An endless conveyor belt, 290 mm wide, would sag between its two rollers under 20 N of load, so its top run slides over a support made of two equal pieces, one from each side. Take the middle of the belt's underside as datum: the rollers, 34 mm in diameter, have their axes 325 mm apart and 17 mm lower. The driven one can be moved outward by up to 10 mm, to tension the belt. The frame's rails have their inner faces 150 mm to either side, with a slot for M5 screws 67 mm down and their top edge 57 mm down. A new belt must slip on from the side, and fingers shouldn't find a wedge between support and roller. Two pieces are needed a year.

If the support joined both rails, an endless belt couldn't pass round it. Each half therefore hangs on one rail only and reaches almost to the middle, where 2 mm stays open between the two.

One 3 mm sheet of 5052, laser-cut and folded once, gives a shelf and a 75 mm flange. The flange runs down outside the belt's edge to the rail and takes two M5 screws, 140 mm apart.

The worst load is all 20 N on the free edge of one half. At the bend that is 20 × 146 = 2,900 N mm on a section of 277 × 3 mm, or 7 MPa. The edge sinks by about 1 mm, counting the flange's own bending, which a sliding belt tolerates.

The shelf runs 9 mm past the flange at each end. There its lower corner comes within 3.5 mm of the roller and closes the wedge. Tensioning the belt opens this gap at the driven roller, to 11.7 mm after the full 10 mm. That lets a finger in, so the support as drawn misses the brief there. A strip of 2 mm sheet, 25 mm high, must be added on edge between the belt's two runs, screwed to this roller's bearing blocks so that it moves with the roller. It stands 4 mm from the roller and 2 mm under the shelf, and at full travel it leaves √(2² + 2²) = 2.8 mm to the shelf's end.

CAD program (CadQuery, mm):

```python
"""Upper bed. One of two halves, drawn upside down: the origin is the middle of the belt's underside, x runs along the belt and z points down."""

import math

import cadquery as cq

CLEAR = {3: 3.4, 4: 4.5, 5: 5.5, 6: 6.6, 8: 8.4}  # ISO 273 clearance holes
STAND = 20
UPPER_W = 340
UPPER_ROLLERS = (290, 615)
ROLLER_D = 34
BELT_T = 1
BLOCK_AXIS = 40
BELT_H = BLOCK_AXIS + ROLLER_D / 2 + BELT_T  # belt surface above the stand
BED_T, BED_GAP, BED_NOSE, BED_DROP = 3, 24, 9, 75  # slider beds, whose noses close the wedge at each roller to 3.5
UPPER_BED_SCREWS = (-70, 70)
Z = cq.Vector(0, 0, 1)


def flange(start, end, height, t):
    """A flange folded up at an inside radius of t. The bend begins on the line start to end, with the base to its left."""
    run = cq.Vector(end) - cq.Vector(start)
    s = math.sqrt(0.5)
    return (
        cq.Workplane(cq.Plane(cq.Vector(start), run.cross(Z), -run))
        .moveTo(0, 0)
        .threePointArc((2 * t * s, 2 * t * (1 - s)), (2 * t, 2 * t))
        .lineTo(2 * t, height)
        .lineTo(t, height)
        .lineTo(t, 2 * t)
        .threePointArc((t * s, t * (2 - s)), (0, t))
        .close()
        .extrude(-run.Length)
    )


def bed(rollers, stand_w, edge, screws):
    """A shelf under the belt's top run, out to edge; it is bolted on one side only, so that the endless belt slips over it."""
    half, wall = (rollers[1] - rollers[0]) / 2 - BED_GAP, stand_w / 2 - STAND
    fold = 2 * BED_T - wall
    shelf = (
        cq.Workplane("XY")
        .box(2 * (half + BED_NOSE), edge - fold, BED_T, centered=(True, False, False))
        .translate((0, fold, 0))
    )
    holes = (
        cq.Workplane("XZ", origin=(0, -wall, BELT_H - BELT_T + STAND / 2))
        .pushPoints([(x, 0) for x in screws])
        .circle(CLEAR[5] / 2)
        .extrude(-BED_T)
    )
    return shelf.union(flange((-half, fold, 0), (half, fold, 0), BED_DROP, BED_T)).cut(holes)


result = bed(UPPER_ROLLERS, UPPER_W, -1, UPPER_BED_SCREWS)
```
